Design the tray that closes a benchtop pump's case from below and behind and carries its electrics. Millimetres from case centreline (x), front (y) and bench (z).

- Shell: 149 wide inside, front wall's inner face y 1.5, roof's underside z 202.5, rear drip lip's inner face y 221.5.
- M3 case screws through both sides at (y, z) 25, 17.5; 194, 17.5; 211.5, 182.
- Floor, underside z 8: M4 feet x ±65, y 13 and 197; driver, M4, x −52, y 76 and 188; supply, M3, x 21, y 114.5 and 169.5.
- Rear wall (x, z): 60 mm fan −36, 70; C14 inlet 38, 66; rocker switch 38, 98; D-sub 9 −36, 114; control board, M3 on 92 × 52, about 0, 158; M4 earth studs 14, 38 and 38, 38.

The motor hangs over y 2 to 98. Air must carry off 35 W. IP31; the pump weighs 5 kg. 1,500 a year.

Floor and rear wall come from one blank of 1.5 mm 304 sheet, laser cut and folded, so earth runs through unbroken metal and no seam lies at the rear bottom edge. Four 16 mm flanges stiffen it and take the case screws. They stop about 20 mm short of the corner on the floor and 60 mm up the wall, to leave room for the punch when the wall is folded last.

The tray is 148.6 mm wide, which leaves 0.2 mm a side for sliding in. The sheet is too thin to tap, so holes of 4.2 and 5.4 mm take clinched M3 and M4 nuts and standoffs.

Air enters by 42 slots under the motor and leaves by 22 at the fan. Each is 22 × 2.2 mm, narrower than the 2.5 mm probe of IP3X. The wall passes inside the drip lip with a 0.4 mm gap.

The model, in FreeCAD:

```python
"""Chassis. Floor and rear wall with four flanges; between the flanges the corner keeps the full width"""

import FreeCAD as App
import Part
from FreeCAD import Vector

WIDTH = 152
DEPTH = 223
FLOOR = 8
TOP = 204
SHEET, BEND_R, SEAM = 1.5, 1.5, 0.4
OUTER_R = BEND_R + SHEET
INNER = WIDTH / 2 - SHEET
TRAY = INNER - SEAM / 2  # half width of the chassis; the case screws spring the sides onto it
FLANGE = 16
RELIEF = 1.5
CORNER = (20, 60)  # floor and rear wall have no flange this near their bend, to clear the punch
STERN = DEPTH - SHEET - SEAM  # outer face of the rear wall
REAR, EAVES = STERN - SHEET, TOP - SHEET - BEND_R  # its inner face and top edge
CASE_SCREWS = [(25, 17.5), (194, 17.5), (211.5, 182)]  # y, z; the upper one stands clear of the bend
FEET = [(x, y) for x in (-65, 65) for y in (13, 197)]
CLEAR = {3: 3.4, 4: 4.5}  # clearance holes
CLINCH = {3: 4.2, 4: 5.4}  # holes for clinch nuts and standoffs
DRIVER_AT = (-52, 132)
DRIVER_PITCH = 112
SUPPLY_AT = (21, 142)
SUPPLY_PITCH = 55
DRIVER_HOLES = [(DRIVER_AT[0], DRIVER_AT[1] + side * DRIVER_PITCH / 2) for side in (-1, 1)]
SUPPLY_HOLES = [(SUPPLY_AT[0], SUPPLY_AT[1] + side * SUPPLY_PITCH / 2) for side in (-1, 1)]
BACK = App.Placement(Vector(0, STERN, 0), App.Rotation(Vector(1, 0, 0), 90))  # outer face of the rear wall: x across, y up
BOARD_Z = 158
BOARD_PITCH = (92, 52)
BOARD_POSTS = [(x * BOARD_PITCH[0] / 2, BOARD_Z + y * BOARD_PITCH[1] / 2) for x in (-1, 1) for y in (-1, 1)]
INLET_AT, INLET, INLET_PITCH = (38, 66), (27, 31), 37  # IEC 60320 C14
ROCKER_AT, ROCKER = (38, 98), (19.4, 12.9)
SOCKET_AT, SOCKET, SOCKET_PITCH = (-36, 114), (18.6, 10.4), 25  # D-sub 9; the cut-out clears the plug's shell
EARTHS = [(38, 38), (14, 38)]
STUD_D = 4
INLET_HOLES = [(INLET_AT[0] + side * INLET_PITCH / 2, INLET_AT[1]) for side in (-1, 1)]
SOCKET_HOLES = [(SOCKET_AT[0] + side * SOCKET_PITCH / 2, SOCKET_AT[1]) for side in (-1, 1)]
FAN_AT = (-36, 70)
FAN_PITCH = 50
FAN_HOLES = [(FAN_AT[0] + x * FAN_PITCH / 2, FAN_AT[1] + y * FAN_PITCH / 2) for x in (-1, 1) for y in (-1, 1)]
VENT, VENT_PITCH = (22, 2.2), 4  # slots under 2.5 wide, for IP31
INTAKES = [((0, y), 21) for y in (32, 58)]  # middle and count of each row: in the floor under the motor
OUTLETS = [((FAN_AT[0], FAN_AT[1] + side * 12.5), 11) for side in (-1, 1)]  # and in the rear wall over the fan
UP = Vector(0, 0, 1)


def corner(start, top, half):
    """Floor and rear wall in one bent sheet, without flanges."""
    y, z = STERN - OUTER_R, FLOOR + OUTER_R  # centre of the bend
    edges = [
        Part.makeLine(Vector(start, FLOOR), Vector(y, FLOOR)),
        Part.makeCircle(OUTER_R, Vector(y, z), UP, 270, 360),
        *Part.makePolygon([Vector(STERN, z), Vector(STERN, top), Vector(REAR, top), Vector(REAR, z)]).Edges,
        Part.makeCircle(BEND_R, Vector(y, z), UP, 270, 360),
        *Part.makePolygon([Vector(y, FLOOR + SHEET), Vector(start, FLOOR + SHEET), Vector(start, FLOOR)]).Edges,
    ]
    sheet = Part.Face(Part.Wire(edges)).extrude(Vector(0, 0, 2 * half))
    # turn the profile from XY to YZ
    sheet.Placement = App.Placement(Vector(-half, 0, 0), App.Rotation(Vector(1, 1, 1), 120))
    return sheet


def flanged(placement, length):
    """Bent sheet with a flange on either side; the placement's origin is on its outer face."""
    x, inside = TRAY - OUTER_R, TRAY - SHEET
    edges = [
        *Part.makePolygon([Vector(-inside, FLANGE), Vector(-TRAY, FLANGE), Vector(-TRAY, OUTER_R)]).Edges,
        Part.makeCircle(OUTER_R, Vector(-x, OUTER_R), UP, 180, 270),
        Part.makeLine(Vector(-x, 0), Vector(x, 0)),
        Part.makeCircle(OUTER_R, Vector(x, OUTER_R), UP, 270, 360),
        *Part.makePolygon(
            [Vector(TRAY, OUTER_R), Vector(TRAY, FLANGE), Vector(inside, FLANGE), Vector(inside, OUTER_R)]
        ).Edges,
        Part.makeCircle(BEND_R, Vector(x, OUTER_R), UP, 270, 360),
        Part.makeLine(Vector(x, SHEET), Vector(-x, SHEET)),
        Part.makeCircle(BEND_R, Vector(-x, OUTER_R), UP, 180, 270),
        Part.makeLine(Vector(-inside, OUTER_R), Vector(-inside, FLANGE)),
    ]
    sheet = Part.Face(Part.Wire(edges)).extrude(Vector(0, 0, length))
    sheet.Placement = placement
    return sheet


def drills(points, diameter):
    """Round holes through a sheet."""
    return [Part.makeCylinder(diameter / 2, SHEET, Vector(x, y, 0)) for x, y in points]


def window(centre, size):
    """Rectangular hole through a sheet."""
    return Part.makeBox(size[0], size[1], SHEET, Vector(centre[0] - size[0] / 2, centre[1] - size[1] / 2, 0))


def vents(rows):
    """Slots through a sheet."""
    r = VENT[1] / 2
    y = VENT[0] / 2 - r
    edges = [
        Part.makeLine(Vector(r, -y), Vector(r, y)),
        Part.makeCircle(r, Vector(0, y), UP, 0, 180),
        Part.makeLine(Vector(-r, y), Vector(-r, -y)),
        Part.makeCircle(r, Vector(0, -y), UP, 180, 360),
    ]
    slot = Part.Face(Part.Wire(edges)).extrude(Vector(0, 0, SHEET))
    return [
        slot.translated(Vector(x + (i - (count - 1) / 2) * VENT_PITCH, y, 0))
        for (x, y), count in rows
        for i in range(count)
    ]


front = SHEET + SEAM
floor_end = STERN - CORNER[0] - RELIEF  # rear end of the floor's flanges
floor_placement = App.Placement(Vector(0, floor_end, FLOOR), App.Rotation(Vector(1, 0, 0), 90))
wall_placement = App.Placement(Vector(0, STERN, EAVES), App.Rotation(Vector(1, 0, 0), 180))

chassis = corner(front, EAVES, TRAY - BEND_R - SHEET).multiFuse(
    [
        corner(STERN - CORNER[0], FLOOR + CORNER[1], TRAY),
        flanged(floor_placement, floor_end - front),
        flanged(wall_placement, EAVES - FLOOR - CORNER[1] - RELIEF),
    ]
).removeSplitter()

side_holes = Part.makeCompound(
    [Part.makeCylinder(CLINCH[3] / 2, WIDTH, Vector(-WIDTH / 2, y, z), Vector(1, 0, 0)) for y, z in CASE_SCREWS]
)

floor_holes = Part.makeCompound(
    drills(FEET + DRIVER_HOLES, CLINCH[4]) + drills(SUPPLY_HOLES, CLEAR[3]) + vents(INTAKES)
)
floor_holes.Placement = App.Placement(Vector(0, 0, FLOOR), App.Rotation())

back_holes = Part.makeCompound(
    [window(INLET_AT, INLET), window(ROCKER_AT, ROCKER), window(SOCKET_AT, SOCKET)]
    + drills(BOARD_POSTS + INLET_HOLES, CLINCH[3])
    + drills(SOCKET_HOLES + FAN_HOLES, CLEAR[3])
    + drills(EARTHS, STUD_D)
    + vents(OUTLETS)
)
back_holes.Placement = BACK

result = chassis.cut(side_holes).cut(floor_holes).cut(back_holes)
Part.show(result)
```
